- Extends the rotor of a servo motor down to its pinion, because the motor stands too high to reach the gear.
- Datum: lower end at z = 0, where the toothed part of the pinion begins.
- Pinion: plain shank of 13.04 mm, 27 mm long, enters from below.
- Ball bearing 6005 with C4 play: bore 25 mm, 12 mm wide, from z = 12 to 24.
- Motor rotor: its end is at z = 64, with a 13 mm socket 29 mm deep.
- Torque: 15 N m, 35 at the peak, reversing, and the brake acts through it too.
- Speed: up to 4,000 rpm. The teeth push sideways with 5 kN at the peak, 12 mm below the lower end.
- Oil mist; 600 a year.

Both neighbours offer 13 mm fits, one a shank and one a socket, so the shaft has a socket below and a shank above. It is turned from 42CrMo4 and nitrided, with the socket masked; the shank and bearing seat are ground, since any run-out goes straight into the mesh.

The shank is the weakest section in twist: 16 × 35,000 / (π × 13³) = 81 MPa at the peak. The press fits need no key. With 0.04 mm of interference in a 25 mm body the pressure is about 236 MPa, and 27 mm of length holds some 200 N m.

Bending is worse than twist, and is why the shank is nitrided. The teeth push 30 mm beyond the middle of the bearing, which makes 150 N m at the peak. With the motor's front bearing some 30 mm above the root of the shank, about 60 N m reaches that root: 32 × 60,000 / (π × 13³) = 278 MPa, reversing with every turn, where a pressed-in shank of this steel endures about 200 untreated. Nitriding 0.3 mm deep raises that by half, to about 300. The shank is ground nearly to size beforehand, so that the last grinding takes only some 0.02 mm off the hard skin. The margin at the peak is small, 8%; at the steady 15 N m the bending is only 119 MPa. A 16 mm shank would bring the peak down to 149 MPa, but it doesn't enter the rotor's 13 mm socket: if more margin is wanted, the motor has to change first.

The pinion's own shank bears the same 60 N m where it enters the socket, 5 kN × 12 mm, and its tooth roots leave it no room to grow. Its designer is asked to case-harden it along with the teeth.

The bearing seat is 25.01 mm and surrounds the socket, so the bearing takes the side push close to the teeth. The pressed-in pinion swells the seat by 0.02 mm, to 25.03, which would use up the play of an ordinary bearing; hence C4. A 30 mm shoulder at z = 24 stops the bearing and continues to the rotor. The socket is 29 mm deep, 2 more than the pinion's shank.

The part in build123d (millimetres):

```python
"""Pinion shaft."""

import math
from typing import NamedTuple
from build123d import *

PITCH = {4: 0.7, 5: 0.8, 6: 1, 8: 1.25, 10: 1.5, 12: 1.75, 16: 2, 20: 2.5}
MAIN_SHANK = 13.04  # nitrided 0.3 deep, to endure the bending
PINION_SHAFT = [(0, 0), (25.01, 0, 0.8), (25.01, 24), (30, 24), (30, 64, 0.5), (MAIN_SHANK, 64), (MAIN_SHANK, 91, 0.8), (0, 91)]  # carries the pinion of axis 1 under its raised motor
MAIN_MOTOR = dict(flange=162, body=140, length=176, spigot=130, square=132, screw=10, nose=24, shank=13, seal=(149, 4), seams=(20, 86))
X, Y, Z = Vector(1, 0, 0), Vector(0, 1, 0), Vector(0, 0, 1)
VIEW = {"x": Plane.YZ, "y": Plane.XZ, "z": Plane.XY}  # outlines across x are (y, z), across y (x, z), across z (x, y)


def place(origin, z_dir, x_dir=None):
    return Plane(origin, x_dir=x_dir, z_dir=z_dir).location


def spots(way, level, points=((0, 0),), within=Location()):
    """Places on the face that looks toward `way` ("+z", "-y", ...), each with its Z out of the work."""
    axis, sign = way[1], 1 if way[0] == "+" else -1
    normal = {"x": X, "y": Y, "z": Z}[axis]
    return [within * place(VIEW[axis].from_local_coords(tuple(p)) + normal * level, normal * sign, VIEW[axis].x_dir) for p in points]


def contour(profile):
    """A turned section as (radius, height) points, with its chamfers."""
    points, out = [Vector(p[0] / 2, p[1]) for p in profile], []
    for k, (p, given) in enumerate(zip(points, profile)):
        size = given[2] if len(given) > 2 else 0
        out += [p + (q - p).normalized() * size for q in (points[k - 1], points[(k + 1) % len(points)])] if size else [p]
    return [(p.X, p.Y) for p in out]


def half_section(profile):
    return Face(Wire.make_polygon([(r, 0, z) for r, z in contour(profile)]))


def turned(profile, at=Location()):
    with BuildPart() as body:
        revolve(half_section(profile), Axis.Z)
    return body.part.moved(at)


class Holes(NamedTuple):
    """Drilled holes; kind: "plain", "fixture", "countersunk", "reamed", "tapped" (blind) or "tapped through"; sink: a counterbore (d, depth, height cleared above)."""
    at: list
    d: float
    depth: float
    kind: str = "plain"
    sink: tuple = None
    fine_pitch: float = None

    @property
    def heads(self):
        return [p * Pos(0, 0, -self.sink[1] if self.sink else 0) for p in self.at]

    def solids(self):
        wide, deep, above = self.sink or (self.d, 0, 0)
        cone = (wide - self.d) / 2 * math.tan(math.radians({"fixture": 31, "countersunk": 45}.get(self.kind, 0)))
        top = [(0, above), (wide, above), (wide, -deep), (self.d, -deep - cone)] if self.sink else [(0, 0), (self.d, 0)]
        core, end = (self.d - PITCH[self.d], self.depth + 3 * PITCH[self.d]) if self.kind == "tapped" else (0, self.depth)
        tool = turned([*top, (self.d, -self.depth), *([(core, -self.depth), (core, -end)] if core else []), (0, -end)])
        return [tool.moved(p) for p in self.at]


def machine(cuts):
    for cut in cuts.values():
        add(cut.solids(), mode=Mode.SUBTRACT)


PINION_SHAFT_CUTS = dict(socket=Holes(spots("-z", 0), MAIN_MOTOR["shank"], 29, "reamed"))
profile = PINION_SHAFT
cuts = PINION_SHAFT_CUTS

with BuildPart() as piece:
    revolve(half_section(profile), Axis.Z)
    machine(cuts)

result = piece.part
```
